In a propane tap, a spring-loaded rubber disc shuts the gas off whenever the flame fails. This part is what the disc closes on.

- It goes into a brass body from above, through a 9.8 mm bore, into a throat 7 mm across and 4 mm long. Below the throat is the disc's chamber.
- The disc is 8.5 mm across and closes upward with about 3 N. It must seal propane at 0.7 bar, with a sealing edge 1 mm below the throat.
- A 3 mm pin passes through the middle to push the disc open. The gas flows round it to a 1.05 mm jet, and should lose almost no pressure here.
- A return spring, 8.8 mm outside and pressing with 16 to 23 N, needs a seat just above the throat.
- No gas may pass round the part, and it must never work loose.
- 50,000 a year.

A soft disc with only 3 N behind it seals best on a narrow edge. The lip is 0.3 mm wide round a 5 mm bore, an area of 5.0 mm², so the disc presses at 0.6 MPa against gas at 0.07 MPa.

With the 3 mm pin inside, the bore leaves 12.6 mm², fourteen times the jet's area.

The shank is 7.03 mm across, a press fit of 0.03 mm in the throat, which holds and seals it. Above it a flange, 9.5 mm across and 1 mm thick, rests on the throat's shoulder and carries the return spring. That spring's 16 N pushes the seat home, against the disc's 3 N the other way.

Below the shank a cone narrows to the lip, which stands 1 mm into the chamber. I turn the seat from brass C360 bar. Lip and shank are finished in one chucking, so the lip runs true to the throat; then it is parted off behind the flange.

The model, in FreeCAD:

```python
"""Valve seat. Pressed into the throat, under the return spring; the disc seals on its raised lip.

z runs up from 0 at the lip, 1 mm below the throat. BORE_L, CHAMBER and SEAT are depths below the
brass body's top face: of the throat's shoulder, the throat's lower end and the lip. BORE_D is the
bore's upper part, above the 9.8 mm.
"""

import FreeCAD as App
import Part
from FreeCAD import Vector

BORE_D = 10
BORE_L = 40
THROAT_D = 7
CHAMBER = 44
SEAT, SEAT_BORE, SEAT_LIP, SEAT_FLANGE = 45, 5, 0.3, 1

# (diameter, z)
SEAT_PROFILE = [(SEAT_BORE + 2 * SEAT_LIP, 0), (THROAT_D + 0.03, SEAT - CHAMBER), (THROAT_D + 0.03, SEAT - BORE_L),
                (BORE_D - 0.5, SEAT - BORE_L), (BORE_D - 0.5, SEAT - BORE_L + SEAT_FLANGE)]

points = [Vector(SEAT_BORE / 2, 0, SEAT_PROFILE[0][1])]
points += [Vector(d / 2, 0, z) for d, z in SEAT_PROFILE]
points += [Vector(SEAT_BORE / 2, 0, SEAT_PROFILE[-1][1]), points[0]]

profile = Part.Face(Part.makePolygon(points))
result = profile.revolve(Vector(0, 0, 0), Vector(0, 0, 1), 360)
Part.show(result)
```
